Behind each Schuko well of a power strip, a sliding shutter covers the pin holes. This part houses it. Datum: outlet centre, well's back; u runs through the pins, at −45° to the strip's axis x, and v across them, at +45°.

- Pins: 4.8 mm, at u ±9.5.
- Shutter: 25 (u) × 6 (v) × 7 mm, back 7.4 deep; keel 2.4 wide from v −7 to 12. It slides 5.8 mm toward −v.
- Spring: 4.6 mm thick, v −16 to 0, axis 2.6 deep.
- Contact carrier: 9.7 deep, with 2.4 mm pegs at x, y (16, 13) and (−16, −13).
- Passing through: well arms 1.7 × 5 at (16.35, −8.5) and (−16.35, 8.5), barbs 0.6; earth tag 0.6 × 5 at (16.5, 0).
- Room: 42 × 34 mm.
- One pin alone must jam the shutter; no wire may get round it.
- Flame-retardant; 100,000 a year.

The tray is a 1 mm plate, 38 × 32.6 mm, with 1.5 mm walls that reach forward to the well. They enclose the shutter, its keel and its spring. Within them only two 5.5 mm pin holes go through the floor, so there is no side way to the contacts.

The shutter rides on a central rail 1.5 mm wide and 1.2 mm high. Two pins press evenly and it slides level. One pin tips it over the rail, and its end drops in front of a sill that lies 0.65 mm below the rail's top. Over a half-length of 12.5 mm, about 3° of tilt is enough to jam it.

The room is 12 mm long in the direction of travel: shutter plus stroke, with little to spare, so its walls are the end stops. A raised step carries the spring's fixed end.

Slots pass the arms with their barbs and the earth tag, and two holes fit the pegs. PC V0 is moulded with a straight pull, which suits 100,000 a year.

CAD program (CadQuery, mm):

```python
"""Shutter tray. Walls the shutter and its spring in; only the two pin holes lead on to the contacts

The origin is the outlet's centre at its face, 19 in front of the well's back; x runs along the strip and z forward.
"""

import math
import cadquery as cq

DRAFT = 0.5
SHELL = 1.5  # wall of the mouldings
BARB = 0.6  # of the snaps inside the outlets
DIAGONAL = -45  # x through the pins, y through the earth clips
WELL_BACK = -19
PINS = 19
PIN_HOLE = 5.5
PIN_XY = PINS / 2 / math.sqrt(2)
SCHUKO_PINS = [(PIN_XY, -PIN_XY), (-PIN_XY, PIN_XY)]
ARM_X = (15.5, 17.2)
ARM_Y = (-11, -6)
SHUTTER_X = 12.5
SHUTTER_Y = 3
SHUTTER_BACK = -26.4
STROKE = 5.8
KEEL_X, KEEL_Y, KEEL_T, ROCK, SILL = 1.2, (-7, 12), 2.4, 1.2, 0.65  # the shutter's ends may dip by SILL and pass, and by ROCK at most
SPRING_D = 4.6
SPRING_L = 16
RAIL_TOP = SHUTTER_BACK - 0.1
SPRING_Z = SHUTTER_BACK + KEEL_T + 0.1 + SPRING_D / 2
TRAY_FLOOR = RAIL_TOP - ROCK
CARRIER_X = 19
CARRIER_Y = 16.3
CARRIER_TOP = TRAY_FLOOR - 1
PEG_D, PEGS = 2.4, [(16, 13), (-16, -13)]  # of the carrier, in the tray
LEAF = 0.6
STRAP_W = 5
LEAF_R = 2 * LEAF
TAG_X = 15


def span(half, middle=0):
    return middle - half, middle + half


def block(x, y, z, r=0, draft=DRAFT):
    """A block over these ranges, which narrows by its draft from the first z to the second."""
    plane = cq.Plane((sum(x) / 2, sum(y) / 2, z[0]), (1, 0, 0), (0, 0, z[1] - z[0]))
    profile = cq.Sketch().rect(abs(x[1] - x[0]), abs(y[1] - y[0]))
    if r:
        profile = profile.vertices().fillet(r).reset()
    return cq.Workplane(plane).placeSketch(profile).extrude(abs(z[1] - z[0]), taper=draft)


def diagonal(part):
    return part.rotate((0, 0, 0), (0, 0, 1), DIAGONAL)


def walled(room):
    return [(a - SHELL, b + SHELL) for a, b in room]


def outlet_plate(z, barb=0):
    """The tray's plate, with slots for the earth tag and the well's arms; with a barb given, they pass the arms' barbs too."""
    arm = block((ARM_X[0] - BARB - 0.1, ARM_X[1] + barb + 0.05), (ARM_Y[0] - 0.05, ARM_Y[1] + 0.05), z, draft=0)
    tag = block(span(0.6, TAG_X + LEAF_R + LEAF / 2), span(STRAP_W / 2 + 0.3), z, draft=0)
    return (
        block(span(CARRIER_X), span(CARRIER_Y), z, r=2, draft=0)
        .cut(arm)
        .cut(arm.rotate((0, 0, 0), (0, 0, 1), 180))
        .cut(tag)
    )


rooms = [(span(SHUTTER_X + 0.3), span(SHUTTER_Y + STROKE / 2 + 0.08, -STROKE / 2)), (span(KEEL_X + 0.3), (0, KEEL_Y[1] + 0.3)), (span(SPRING_D / 2 + 0.2), (-SPRING_L - 0.03, 0))]
tray = outlet_plate((CARRIER_TOP, TRAY_FLOOR), BARB)
for room in rooms:
    tray = tray.union(diagonal(block(*walled(room), (CARRIER_TOP, WELL_BACK), r=SHELL)))
for room in rooms:
    tray = tray.cut(diagonal(block(*room, (WELL_BACK, TRAY_FLOOR))))
tray = tray.union(diagonal(block(span(0.75), (-SPRING_L - 0.5, KEEL_Y[1] + 1), (TRAY_FLOOR, RAIL_TOP), draft=0)))  # the shutter rocks on this rail
tray = tray.union(diagonal(block(span(SHUTTER_X + 0.5), (-SHUTTER_Y - STROKE - 0.3, -SHUTTER_Y - 0.3), (TRAY_FLOOR, RAIL_TOP - SILL), draft=0)))  # and, tilted by one pin, jams at this sill
tray = tray.union(diagonal(block(span(0.75), (-SPRING_L - 0.5, KEEL_Y[0] - STROKE - 0.3), (RAIL_TOP, SPRING_Z - SPRING_D / 2), draft=0)))  # under the spring's end
tray = (
    tray.copyWorkplane(cq.Workplane("XY", origin=(0, 0, WELL_BACK)))
    .pushPoints(SCHUKO_PINS)
    .hole(PIN_HOLE)
    .pushPoints(PEGS)
    .hole(PEG_D + 0.1)
)

result = tray
```
